- Sits on top of a support arm's upright and carries the forward link and its spring anchor.
- Datum: lift pivot; X forward, Y up, in mm.
- Three 12 mm axles, pressed in at (0, 0), (−26, 26) and (−60, 26). The one at (0, 0) has a 6 mm cross hole, through which the anchor's screw passes.
- Anchor: a 9 mm round slider, 12 to 36 from the lift pivot on a line leaning 12° forward. The wearer must be able to read its place.
- On that line an M5 screw 90 long, head down, with a 12 x 4 thrust bearing below, and a 1 mm washer and 6.2 mm nut above.
- Spring straps run 7.25 each side of the middle plane.
- The link's 20 mm buffer, 39 from the pivot and 22° below the link's line, must land at 70° up and 50° down.
- Cable guide: M3 screw from above at (−71, 36).
- Loads: anchor 810 N; upper axles up to 1.9 kN.
- 120 a year.

The straps leave 14.5 mm, so the bracket is a flat 14 mm plate. Outline, axle seats and anchor slot can then be milled in one set-up. It is 7075-T6, because only 4 mm of metal lies above the upper seats, which take a press fit and up to 1.9 kN.

A tower 19 mm wide follows the line that leans 12°. Its slot is 9.1 mm wide and guides the slider, with about 5 mm of wall on each side. The tower runs from 35 mm below the pivot to 43 mm above it. These 78 mm, with bearing, washer and nut, use up the 90 mm screw. A 5.3 mm hole for the screw passes right through.

Five marks, 6 mm apart and 0.3 mm deep, show the anchor's place on both faces.

At 70° up the buffer's centre is 19.5 mm ahead of the tower's line, so it lands on the plain front face at 9.5 mm. At 50° down it meets a chin with a 15° slope. A rear arm holds the third axle and the guide's M3 thread.

The part in CadQuery (millimetres):

```python
"""Head bracket."""

import math
import cadquery as cq

BRACKET_T = 14
AXLE_D = 12
SHORT_SIDE = 34
HEAD_STEP = 26  # the lift pivot lies this far before and below the upright's top pivot
LIFT_BUFFER = (20, 13)
A4_RANGE = (-50, 70)  # above level
TOWER_TILT = {"lift": 12, "lean": 0}
ANCHOR_RANGE, TICK_PITCH, TICK_X, TICK = (12, 36), 6, (-8, -6.5), (1.5, 0.3)  # the ticks' width and depth
TOWER_R, TOWER_TOP = 9.5, 43  # half width, top
ADJUSTER_L, ADJUSTER_TIP = {"lift": 90, "lean": 70}, 51
THRUST_BEARING = (5, 12, 4)  # F5-12M: bore, outside, height
TOWER_FOOT = {kind: ADJUSTER_TIP + THRUST_BEARING[2] - length for kind, length in ADJUSTER_L.items()}
SLIDER_D = 9
GUIDE_X = -71
HEAD_TOP = 36
PITCH = {3: 0.5, 4: 0.7, 5: 0.8, 6: 1}
LEAD_IN = 0.4


def polar(r, angle):
    return r * math.cos(math.radians(angle)), r * math.sin(math.radians(angle))


def swung(point, angle):
    """A point or a corner (x, y, radius), turned about the origin."""
    (c, s), (x, y) = polar(1, angle), point[:2]
    return (c * x - s * y, s * x + c * y, *point[2:])


TOUCH = TOWER_R + LIFT_BUFFER[0] / 2
LIFT_HALF = (A4_RANGE[1] - A4_RANGE[0]) / 2
LINK_STOP_R = TOUCH / math.cos(math.radians(LIFT_HALF))
CHIN_SLOPE, LOW_STOP = math.radians(15), polar(LINK_STOP_R, -LIFT_HALF)
CHIN = [(LOW_STOP[0] - LIFT_BUFFER[0] / 2 / math.cos(CHIN_SLOPE) + (y - LOW_STOP[1]) * math.tan(CHIN_SLOPE), y) for y in (TOWER_FOOT["lift"], -20)]
HEAD_PIVOTS = [(0, 0), (-HEAD_STEP, HEAD_STEP), (-HEAD_STEP - SHORT_SIDE, HEAD_STEP)]


def outline(corners):
    """A closed profile through corners (x, y, radius)."""
    points = [cq.Vector(*c[:2]) for c in corners]
    ends = []
    for k, p in enumerate(points):
        a, b = (points[k - 1] - p).normalized(), (points[(k + 1) % len(points)] - p).normalized()
        r, half = corners[k][2], a.getAngle(b) / 2
        ends.append((p + a * (r / math.tan(half)), p + (a + b).normalized() * (r / math.sin(half) - r), p + b * (r / math.tan(half))))
    profile = cq.Workplane("XY").moveTo(ends[-1][2].x, ends[-1][2].y)
    for start, middle, end in ends:
        profile = profile.lineTo(start.x, start.y).threePointArc((middle.x, middle.y), (end.x, end.y))
    return profile.close()


def tap_depths(d, depth):
    """Core diameter, and depth of the drill's full diameter, for a blind thread."""
    return round(d - PITCH[d], 1), depth + 2.5 * PITCH[d]


def tapped(d, depth, origin):
    """A blind tapped hole with its drill point, down along Y from the origin."""
    core, drilled = tap_depths(d, depth)
    tip = core / 2 / math.tan(math.radians(70))
    return (
        cq.Workplane("XY", origin=origin)
        .polyline([(0, 0), (d / 2, 0), (d / 2, -depth), (core / 2, -depth), (core / 2, -drilled), (0, -drilled - tip)])
        .close()
        .revolve(360, (0, 0, 0), (0, 1, 0))
    )


ADJUSTER_HOLE = 5.3
GUIDE_THREAD = (3, 6)
ANCHOR_SLOT = SLIDER_D + 0.1


def on_tower(kind, *point):
    return swung(point, -TOWER_TILT[kind])


def tower(body, pivots, kind):
    """Cuts the seats of the axles, the anchor's slot with its scale, and the way of the adjusting screw."""
    body = (
        body.union(cq.Workplane("XY")) if False else body
    )
    seats = cq.Workplane("XY", origin=(0, 0, BRACKET_T / 2)).add(body.val())
    body = seats.pushPoints(pivots).cskHole(AXLE_D, AXLE_D + 2 * LEAD_IN, 90)

    low, high = ANCHOR_RANGE
    middle = (low + high) / 2
    guide = (
        cq.Workplane("XY")
        .center(0, middle)
        .slot2D(high - low + ANCHOR_SLOT, ANCHOR_SLOT, 90)
        .extrude(BRACKET_T, both=True)
    )
    screw = cq.Workplane("XZ").circle(ADJUSTER_HOLE / 2).extrude(2 * TOWER_TOP, both=True)
    tools = [guide, screw]
    for z in (BRACKET_T / 2 - TICK[1], -BRACKET_T / 2):
        tools.append(
            cq.Workplane("XY", origin=(0, 0, z))
            .center(sum(TICK_X) / 2, middle)
            .rarray(1, TICK_PITCH, 1, (high - low) // TICK_PITCH + 1)
            .slot2D(TICK_X[1] - TICK_X[0] + TICK[0], TICK[0])
            .extrude(TICK[1])
        )
    for tool in tools:
        body = body.cut(tool.rotate((0, 0, 0), (0, 0, 1), -TOWER_TILT[kind]))
    return body


TOWER_ROOT = (HEAD_TOP - on_tower("lift", -TOWER_R, 0)[1]) / math.cos(math.radians(TOWER_TILT["lift"]))
HEAD_EDGE = [(GUIDE_X - 5, HEAD_TOP, 1), (GUIDE_X - 5, 22, 6), (GUIDE_X + 5, 15, 8), (-30, 15, 20),
             *[on_tower("lift", *corner) for corner in ((-TOWER_R, -6, 12), (-TOWER_R, TOWER_FOOT["lift"], 2), (*CHIN[0], 0.5), (*CHIN[1], 4),
                                                        (TOWER_R, -10, 5.5), (TOWER_R, TOWER_TOP, 4), (-TOWER_R, TOWER_TOP, 2), (-TOWER_R, TOWER_ROOT, 5.5))]]

head = outline(HEAD_EDGE).extrude(BRACKET_T / 2, both=True)
head = tower(head, HEAD_PIVOTS, "lift")
head = head.cut(tapped(*GUIDE_THREAD, (GUIDE_X, HEAD_TOP, 0)))

result = head
```
